We need the fixed housing between a palletizing robot's column and its swing drive. Origin: centre of the lower face, Z up.

- Column flange: 720 square, corners cut by 120; at each corner two M20, 388 out on the diagonal, 56 apart; two 16 dowels at opposite corners, 390 out, 72 anticlockwise.
- Reducer: its fixed carrier sits at Z 162, with a 200 pilot and twelve M16 threads on a 300 circle. Its case, 485 across, turns above.
- Turntable: passes at Z 317. Under it hang a stop dog, 240 to 310 out, down to Z 278, and a switch dog, 356 to 390 out, down to Z 303.
- End stop: a pawl 35 thick swings on a 20 pin along Y, at Y 267.5, Z 60. Leaning 14 degrees either way, it crushes a 30 square tube, whose back rests at X ±153, Z 221, with 110 kN.
- A 240 x 196 connector panel closes one side; its nine cables and one air hose drop down the column.
- The connector housing also carries a 160 x 104 door for the encoders' battery, a zone switch with its lead, and an M6 earth screw.
- Grease: two M8x1 ports through the wall on the +X side, at Y ±18, Z 175; pipes inside run on from them to the reducer.

Tilt 20 kN m, stop blow 28 kN m. Flour dust. Sixty a year.

Foot, wall, deck, connector housing and stop seats all meet here. One ductile iron sand casting joins them without a long list of welds, and 60 a year carries the pattern. It is cast foot up, and one core forms both the room under the deck and the connector box.

The foot is 28 thick but relieved by 6 except at four milled corner pads, so it can't rock on its middle.

The deck is 35 thick under the reducer, between two milled faces, and 20 further out. Eight ribs, 12 thick, carry the tilting moment from there to the wall.

The pawl's pin is held on both sides of a 37 gap, by a lug inside and one on the wall outside, so it works in double shear. A slot in the deck lets the pawl through. Each crush tube lies on a saddle; a shoulder behind it runs into the drum's wall and takes the 110 kN.

The two grease ports have a depth of 34 from X 358, so that drill and tap pass right through the wall, whose inner face lies at X 324.6 there, and the pipes' unions screw in from inside. With a depth of 28 the thread would end 3 short of that face, and only the drill's point would break out, under 5 wide.

CAD program (build123d, mm):

```python
"""Base drum."""

import functools
import math
from typing import NamedTuple
from build123d import *

DRAFT = 1.2
STOCK = 4  # on cast faces that are machined
PILOT_PLAY = 0.15  # on the milled bores that centre bought units
FINE_THREAD = (8, 1)  # of the grease nipples, DIN 71412, and the taper plugs, DIN 906
FLANGE_W = 720
FLANGE_CUT = 120
CORNER_BOLT_R, CORNER_BOLT_GAP, CORNER_DOWEL = 388, 56, (390, 72)
DRUM_R, DRUM_H, DRUM_WALL, DRUM_FOOT, DRUM_RELIEF = 347, 312, 14, 28, 6
DRUM_SEAT, DRUM_UNDER = 162, 127  # faces of the deck
BOX_X, BOX_BACK, BOX_W, BOX_TOP, BOX_ROOF, BOX_WINDOW = -535, -DRUM_R - 8, 250, 232, 12, (196, 150)
SWITCH_GUARD_X, SWITCH_GUARD_Y = (-448, -402), (-112, -62)
LID_BOLT = (222, 176)
DOOR_X = -440
DOOR_WINDOW = (128, 72)
DOOR_BOLT = (144, 88)
CARRIER_PILOT = 200
CARRIER_BOLT_R = 150
PAWL_Y = 267.5
PAWL_Z = 60
PAWL_T = 35
PAWL_W = 50
PAWL_TILT = 14
PAWL_PIN = (20, 100)
PAWL_LUG, PAWL_SLOT = (20, 44), 180  # thickness and width of the pin's lugs under the deck, and the pawl's way through it
CRUSH_W = 30
CRUSH_L = 85
CRUSH_AT = 208
CRUSH_SADDLE = 28
BASE_WINDOW = ((-70, 70), (44, 122), 20)
UP, DOWN, EAST, WEST, NORTH, SOUTH = (0, 0, 1), (0, 0, -1), (1, 0, 0), (-1, 0, 0), (0, 1, 0), (0, -1, 0)
PITCH = {3: 0.5, 4: 0.7, 5: 0.8, 6: 1, 8: 1.25, 10: 1.5, 12: 1.75, 16: 2, 20: 2.5, 24: 3}
CLEARANCE = {3: 3.4, 4: 4.5, 5: 5.5, 6: 6.6, 8: 9, 10: 11, 12: 13.5, 16: 17.5, 20: 22}
DRILL_POINT = 0.6  # height of a 118 degree point over its radius
CUTTER_R = 10  # inside corners of milled lanes


class Eye(NamedTuple):
    """A circle that an outline runs round."""
    x: float
    y: float
    r: float


class Holes(NamedTuple):
    """A pattern of drilled, tapped or reamed holes. way points out of the metal; depth is the metal's if they go through."""
    kind: str
    spots: list
    way: tuple
    d: float
    depth: float
    through: bool = False
    pitch: float = 0
    sink: float = 0

    @property
    def lead(self):
        return self.pitch or PITCH[self.d]

    @property
    def drill(self):
        return round((self.d - {"tap": self.lead if self.kind == "tap" else 0, "ream": 0.2, "drill": 0}[self.kind]) * 20) / 20

    @property
    def sized_depth(self):
        return self.depth + self.through * (2.2 * self.lead if self.kind == "tap" else 1)

    @property
    def drill_depth(self):
        return self.sized_depth + {"tap": 2.5 * self.lead if self.kind == "tap" else 0, "ream": 0.6, "drill": 0}[self.kind]


class Seat(NamedTuple):
    """A milled round face or bore. over: stock above the spot; had: the hole that is there already; lead: its chamfer; spigot: the round that is left standing."""
    spots: list
    way: tuple
    d: float
    depth: float = 0
    over: float = 0
    had: float = 0
    lead: float = 0
    fit: bool = False
    spigot: float = 0


class Lane(NamedTuple):
    """A milled oblong between two levels of a plane."""
    x: tuple
    y: tuple
    top: float
    bottom: float
    plane: Plane = Plane.XY

    @property
    def way(self):
        return tuple(self.plane.z_dir * math.copysign(1, self.top - self.bottom))


def polar(r, angle):
    return Vector(r * math.cos(math.radians(angle)), r * math.sin(math.radians(angle)))


def ring(r, count, z=0, start=0, about=(0, 0)):
    return [tuple(Vector(*about, z) + polar(r, start + k * 360 / count)) for k in range(count)]


def grid(xs, ys, zs):
    return [(x, y, z) for x in xs for y in ys for z in zs]


def both(size, about=0):
    return about - size, about + size


def moved_spots(place, spots):
    return [tuple((place * Pos(spot)).position) for spot in spots]


def at(spot, way):
    return Location(Plane(spot, z_dir=way))


def clear(spots, way, thread, depth, sink=False):
    return Holes("drill", spots, way, CLEARANCE[thread], depth, True, sink=round(2.25 * thread, 1) * sink)


def tapped(spots, way, thread, depth, through=False, pitch=0):
    return Holes("tap", spots, way, thread, depth, through, pitch)


def reamed(spots, way, d, depth, through=False):
    return Holes("ream", spots, way, d, depth, through, sink=d + 2)


def grease_ports(spots, way, depth, through=True):
    return tapped(spots, way, FINE_THREAD[0], depth, through, FINE_THREAD[1])


def tooling(spots, way, depth, d=10):
    """Holes for the screws that hold a casting on the machine; those into a closed room are plugged"""
    return Holes("drill", spots, way, d, depth, True)


def contour(nodes):
    """A face from an anticlockwise list of corners (x, y, radius) and Eyes."""
    count, runs, edges = len(nodes), [], []
    centres = [Vector(n[0], n[1]) for n in nodes]
    radii = [n.r if isinstance(n, Eye) else 0 for n in nodes]
    for i in range(count):
        j = (i + 1) % count
        step = centres[j] - centres[i]
        out = math.degrees(math.atan2(step.Y, step.X) + math.asin((radii[i] - radii[j]) / step.length)) - 90
        runs.append([centres[i] + polar(radii[i], out), centres[j] + polar(radii[j], out), out])
    for i, node in enumerate(nodes):
        before, after = runs[i - 1], runs[i]
        turn = (after[2] - before[2]) % 360
        if radii[i]:
            edges.append(Edge.make_three_point_arc(before[1], centres[i] + polar(radii[i], before[2] + turn / 2), after[0]))
        elif len(node) > 2:
            turn -= 360 * (turn > 180)
            r, back = math.copysign(node[2], turn), node[2] * math.tan(math.radians(abs(turn) / 2))
            before[1], after[0] = centres[i] - polar(back, before[2] + 90), centres[i] + polar(back, after[2] + 90)
            edges.append(Edge.make_three_point_arc(before[1], before[1] - polar(r, before[2]) + polar(r, before[2] + turn / 2), after[0]))
    face = Face(Wire(edges + [Edge.make_line(a, b) for a, b, _ in runs if (a - b).length > 1e-6]))
    return face if face.normal_at().Z > 0 else -face


def oblong(xs, ys, r=0):
    return contour([(x, y, r) if r else (x, y) for x, y in ((xs[0], ys[0]), (xs[1], ys[0]), (xs[1], ys[1]), (xs[0], ys[1]))])


def disc(x, y, r):
    return Face(Wire.make_circle(r, Plane((x, y, 0))))


def slab(face, z0, z1, edge=0, slope=None):
    """A cast wall: the face at z0, drafted toward z1, its far edge rounded. slope: a Plane that trims it first."""
    with BuildPart() as wall:
        extrude(face, amount=abs(z1 - z0), taper=DRAFT)
        if slope:
            split(bisect_by=slope, keep=Keep.BOTTOM)
        if edge:
            fillet(max(wall.faces().filter_by(GeomType.PLANE), key=lambda f: f.normal_at().Z).edges(), edge)
    return Pos(0, 0, z0) * (wall.part if z1 > z0 else wall.part.mirror(Plane.XY))


def prism(face, z0, z1, edge=0, plane=Plane.XY):
    """A straight extrusion between two levels of a plane, with both ends rounded."""
    with BuildPart() as body:
        extrude(face, amount=z1 - z0, dir=UP)
        if edge:
            fillet(body.edges().group_by(Axis.Z)[0] + body.edges().group_by(Axis.Z)[-1], edge)
    return plane.location * Pos(0, 0, z0) * body.part


def rod(d, z0, z1, x=0, y=0):
    return Solid.make_cylinder(d / 2, abs(z1 - z0), Plane((x, y, min(z0, z1))))


def chamfered(profile):
    """The points of a half section (r, z); a third number chamfers that corner."""
    points = []
    for before, corner, after in zip(profile[-1:] + profile[:-1], profile, profile[1:] + profile[:1]):
        here = Vector(*corner[:2])
        points += [here + (Vector(*n[:2]) - here).normalized() * corner[2] for n in (before, after)] if len(corner) > 2 else [here]
    return [(p.X, p.Y) for p in points]


def spun(profile):
    """A half section turned about Z."""
    return Solid.revolve(Face(Wire.make_polygon([(r, 0, z) for r, z in chamfered(profile)])), 360, Axis.Z)


def cutters(feature):
    if isinstance(feature, Lane):
        return [prism(oblong(feature.x, feature.y, CUTTER_R), *sorted((feature.top, feature.bottom)), plane=feature.plane)]
    r = feature.d / 2
    if isinstance(feature, Seat) and feature.spigot:
        core = feature.spigot / 2
        tool = spun([(core - feature.lead, 0), (core, -feature.lead), (core, -feature.depth), (r, -feature.depth), (r, 0)])
    elif isinstance(feature, Seat):
        mouth = [(r + feature.lead, 0), (r, -feature.lead)] if feature.lead else [(r, feature.over)]
        tool = spun([(0, feature.over), *mouth, (r, -feature.depth), (0, -feature.depth)])
    else:
        core, end = (feature.drill / 2 if feature.kind == "tap" else r), feature.drill_depth
        mouth = [(feature.sink / 2, 0), (r, r - feature.sink / 2)] if feature.sink else [(r, 0)]
        thread = [(r, -feature.sized_depth), (core, -feature.sized_depth)] if feature.kind == "tap" else []
        tool = spun([(0, 0), *mouth, *thread, (core, -end), (0, -end - core * DRILL_POINT)])
    return [at(spot, feature.way) * tool for spot in feature.spots]


def machine(*features):
    """Cuts the features out of the part that is being built."""
    for feature in features:
        add(cutters(feature), mode=Mode.SUBTRACT)


def corner_bolts(z):
    return [s for k in range(4) for s in moved_spots(Rot(0, 0, 45 + 90 * k), grid([CORNER_BOLT_R], both(CORNER_BOLT_GAP / 2), [z]))]


def corner_dowels(z):
    return [s for turn in (45, 225) for s in moved_spots(Rot(0, 0, turn), [(*CORNER_DOWEL, z)])]


def cut_square():
    a, b = FLANGE_W / 2, FLANGE_W / 2 - FLANGE_CUT
    return contour([(x, y, 20) for x, y in ((a, -b), (a, b), (b, a), (-b, a), (-a, b), (-a, -b), (-b, -a), (b, -a))])


BOX_MID = (DRUM_FOOT + BOX_TOP) / 2
LID_PLANE = Plane((BOX_X, 0, BOX_MID), x_dir=SOUTH, z_dir=WEST)
LID_BOLTS = grid((-LID_BOLT[0] / 2, 0, LID_BOLT[0] / 2), both(LID_BOLT[1] / 2), [0])
LID_THREADS = tapped(moved_spots(LID_PLANE.location, LID_BOLTS), WEST, 6, 19, True)
DOOR_PLANE = Plane(Pos(DOOR_X, BOX_W / 2, DRUM_FOOT) * Rot(DRAFT, 0, 0) * Plane((0, 0, BOX_MID - DRUM_FOOT), x_dir=WEST, z_dir=NORTH).location)
DOOR_BOLTS = grid(both(DOOR_BOLT[0] / 2), both(DOOR_BOLT[1] / 2), [0])
DOOR_THREADS = tapped(moved_spots(DOOR_PLANE.location, DOOR_BOLTS), tuple(DOOR_PLANE.z_dir), 6, 13, True)
SWITCH_AT, GREASE_PAD_X, GREASE_RIB_Y = (-378, -88, BOX_TOP), DRUM_R + 14, 38
SWITCH_THREADS = tapped(grid([SWITCH_AT[0]], both(14, SWITCH_AT[1]), [BOX_TOP]), UP, 6, 12, True)
SWITCH_LEAD = tapped([(SWITCH_AT[0], -20, BOX_TOP)], UP, 12, 12, True, 1.5)
DRUM_GREASE = grease_ports(grid([GREASE_PAD_X - 3], both(18), [175]), EAST, 34)  # the pipes' unions screw in from inside
EARTH_THREAD = tapped([(BOX_BACK, 0, 170)], WEST, 6, 13)  # in the back of the connector box
DRUM_CARRIER_HOLES = clear(ring(CARRIER_BOLT_R, 12, DRUM_UNDER), DOWN, 16, DRUM_SEAT - DRUM_UNDER)
DRUM_VENTS = tooling(ring(270, 4, DRUM_SEAT, 45), UP, 28)
DRUM_DECK, DRUM_CEILING = DRUM_SEAT - 6, DRUM_SEAT - 26
PAWL_GAP = both(PAWL_T / 2 + 1, PAWL_Y)
PAWL_PIN_END = PAWL_GAP[0] - PAWL_LUG[0]
PAWL_PIN_HOLE = reamed([(0, DRUM_R, PAWL_Z)], NORTH, PAWL_PIN[0], DRUM_R - PAWL_PIN_END, True)
CRUSH_SEATS = [Pos(0, PAWL_Y, PAWL_Z) * Rot(0, 0, turn) * Rot(0, PAWL_TILT, 0) * Pos(PAWL_W / 2 + CRUSH_L, 0, CRUSH_AT - CRUSH_W / 2) for turn in (0, 180)]  # where saddle and abutment meet
CRUSH_BOLT = (-CRUSH_SADDLE / 2, 0, 0)
CRUSH_THREADS = [tapped(moved_spots(seat, [CRUSH_BOLT]), tuple(Plane(seat).z_dir), 6, 12) for seat in CRUSH_SEATS]
DRUM_CUTS = [DRUM_VENTS,
             Seat(ring(405, 4, 0, 45), DOWN, 270, over=STOCK + 1),  # corner pads
             Seat([(0, 0, DRUM_UNDER)], DOWN, 344, over=STOCK + 1, had=CARRIER_PILOT - 10),
             Seat([(0, 0, DRUM_SEAT)], UP, 420, over=STOCK + 1, had=CARRIER_PILOT - 10),
             Seat([(0, 0, DRUM_SEAT)], UP, CARRIER_PILOT + PILOT_PLAY, DRUM_SEAT - DRUM_UNDER + 1, had=CARRIER_PILOT - 10, lead=1, fit=True),
             DRUM_CARRIER_HOLES, clear(corner_bolts(0), DOWN, 20, DRUM_FOOT), reamed(corner_dowels(0), DOWN, 16, DRUM_FOOT, True), LID_THREADS, SWITCH_THREADS, SWITCH_LEAD, DRUM_GREASE,
             EARTH_THREAD, DOOR_THREADS, *CRUSH_THREADS, PAWL_PIN_HOLE]


def door_window():
    return oblong(both(DOOR_WINDOW[0] / 2), both(DOOR_WINDOW[1] / 2), 10)


def crush_abutment():
    """A saddle for a crush tube, and the shoulder behind it, which runs into the drum's wall"""
    (front, low), corner, top = ((x, z) for x, _, z in moved_spots(CRUSH_SEATS[0], [(-CRUSH_SADDLE, 0, 0), (0, 0, 0), (0, 0, CRUSH_W + 3)]))
    side = contour([(front - 6, DRUM_DECK), (DRUM_R, DRUM_DECK), (DRUM_R, top[1]), (*top, 2), corner, (front, low, 2)])
    plan = slab(oblong((0, DRUM_R), (PAWL_Y - CRUSH_W, DRUM_R)) & disc(0, 0, DRUM_R - DRUM_WALL), DRUM_DECK, DRUM_H)
    return prism(side, -DRUM_R, 0, plane=Plane.XZ) & plan


@functools.cache
def base_drum_casting():
    with BuildPart() as drum:
        add(slab(cut_square(), DRUM_FOOT, DRUM_RELIEF))
        with PolarLocations(0, 4, 45):
            add(slab(contour([(342, -120, 12), (421, -80, 12), (421, 80, 12), (342, 120, 12)]), DRUM_RELIEF, -STOCK))
        add(slab(disc(0, 0, DRUM_R), DRUM_FOOT, DRUM_H))
        add(slab(oblong((BOX_X - 20, -DRUM_R + 40), both(BOX_W / 2), 12), DRUM_FOOT, BOX_TOP, 8))  # connector box
        add(slab(oblong(SWITCH_GUARD_X, SWITCH_GUARD_Y, 8), BOX_TOP, DRUM_H, 5))  # guard post of the zone switch
        add(slab(oblong((DRUM_R - 20, GREASE_PAD_X - 1.5), both(40), 9), DRUM_FOOT, DRUM_H - 8, 5))
        add([slab(oblong((DRUM_R - 10, GREASE_PAD_X + 6), both(9, y), 5), DRUM_FOOT, DRUM_H - 20) for y in both(GREASE_RIB_Y)])  # ribs that guard the grease ports
        add(slab(disc(0, 0, DRUM_R - DRUM_WALL - 5), DRUM_H, DRUM_DECK, 8), mode=Mode.SUBTRACT)
        add(slab(disc(0, 0, 200), DRUM_DECK, DRUM_SEAT + STOCK))
        add([crush_abutment(), crush_abutment().mirror(Plane.YZ)])
    return drum.part


@functools.cache
def base_drum_room():
    inner, ceiling = DRUM_R - DRUM_WALL - 2, DRUM_CEILING
    with BuildPart() as room:
        add(prism(disc(0, 0, inner), -20, ceiling, 8))
        add(rod(370, DRUM_UNDER - STOCK, ceiling), mode=Mode.SUBTRACT)
        with PolarLocations(0, 8, 22.5):
            add(prism(contour([(180, DRUM_UNDER), (inner + 5, 60), (inner + 5, ceiling + 5), (180, ceiling + 5)]), -6, 6, plane=Plane.XZ), mode=Mode.SUBTRACT)  # ribs
        lug = contour([Eye(0, PAWL_Z, PAWL_LUG[1] / 2), *((side * (PAWL_LUG[1] / 2 + 8), ceiling + 5) for side in (1, -1))])
        add(prism(lug, -DRUM_R, -PAWL_PIN_END, plane=Plane.XZ), mode=Mode.SUBTRACT)  # lugs of the stop pawl
        add(prism(oblong(both(PAWL_SLOT / 2), PAWL_GAP, 6), 0, DRUM_DECK + 5))
        add(rod(CARRIER_PILOT - 10, 0, DRUM_SEAT + 30))
        add(prism(oblong((BOX_X + 14, BOX_BACK), both(BOX_W / 2 - 13), 10), DRUM_FOOT + 11, BOX_TOP - BOX_ROOF, 6))
        add(prism(oblong(*BASE_WINDOW), -DRUM_R - 30, -inner + 30, plane=Plane.YZ))  # cable way
        add(prism(oblong(both(BOX_WINDOW[0] / 2), both(BOX_WINDOW[1] / 2), 14), -30, 1, plane=LID_PLANE))
        add(prism(oblong(both(BOX_W / 2 + 5), both(BOX_MID - DRUM_FOOT + 5)), 0, 30, plane=LID_PLANE))
        add(prism(door_window(), -30, 1, plane=DOOR_PLANE))
    return room.part


casting = base_drum_casting()
room = base_drum_room()
features = DRUM_CUTS

with BuildPart() as part:
    add(casting)
    add(room, mode=Mode.SUBTRACT)
    machine(*features)

result = part.part
```
